On each side of a crawling robot's foot sits an outer layer that thickens the toe and stops the foot from bending forward under load. It is glued to a 3 mm core whose front outline, with a small band hook, and toe, 18.8 mm below and 4.5 mm behind the ankle axis, it shares. It lies in the plane of a leg layer 10 mm wide that ends in a 5 mm radius round the ankle; the foot must fold rearward by 45° without touching it, and 1.5 N at the toe has to be taken by the leg's front edge, shared by two such layers. Eight are needed a year.

This layer can't reach the ankle, because the leg is in the way, so it has no pivot hole and hangs on the glued core. I laser cut it from 3 mm plywood.

Its inner edge is a quarter circle of 5.3 mm radius, 0.3 mm clear of the leg's round end. Behind that it runs level, so that nothing meets the leg as the foot folds. In front, the edge rises straight to a corner 6.4 mm above the ankle, and that corner is the stop. The toe's 1.5 N at 19.3 mm becomes 1.5 × 19.3 / 6.4 = 4.5 N there, or 2.3 N per layer.

The thinnest place is 1.4 mm, beside the root of the band hook and 2.2 mm below the corner. It bends to 2.3 × 2.2 / (3 × 1.4² / 6) = 5 MPa, even without the core's help.

The model, in CadQuery:

```python
"""Foot cheek."""

import math

import cadquery as cq

PLY = 3
SOCKET = 5.3  # the cheeks' radius round the leg's end
TOE = (4.5, -18.8)
FOOT_FRONT, FOOT_TOP = -9.4, 7.9
HOOK_FRONT, HOOK_TIP, HOOK_MOUTH = -11.8, 2.3, 1.5
HOOK_DEPTH, HOOK_GAP = 2.7, 1.6  # steps in x and y along the notch's 45 degree edges
HOOK_BEVEL = 2.6
STOP_BEVEL = 1.5
HEEL = (FOOT_FRONT, TOE[1] + TOE[0] - FOOT_FRONT)
STOP = (-SOCKET, FOOT_TOP - STOP_BEVEL)


def hook_corners():
    """The front of the foot, from the toe round the unused band hook to its top."""
    root = (FOOT_FRONT + HOOK_DEPTH, HOOK_MOUTH + HOOK_DEPTH)
    return [
        TOE,
        HEEL,
        (FOOT_FRONT, HOOK_MOUTH),
        root,
        (root[0] - HOOK_GAP, root[1] + HOOK_GAP),
        (HOOK_FRONT, HOOK_TIP),
        (HOOK_FRONT, FOOT_TOP - HOOK_BEVEL),
        (HOOK_FRONT + HOOK_BEVEL, FOOT_TOP),
        (-SOCKET - STOP_BEVEL, FOOT_TOP),
    ]


def cheek_outline():
    mid = -SOCKET * math.sqrt(0.5)
    return (
        cq.Workplane("XY")
        .polyline([*hook_corners(), STOP, (-SOCKET, 0)])
        .threePointArc((mid, mid), (0, -SOCKET))
        .lineTo(TOE[0], -SOCKET)
        .close()
    )


cheek = cheek_outline().extrude(PLY)

result = cheek
```
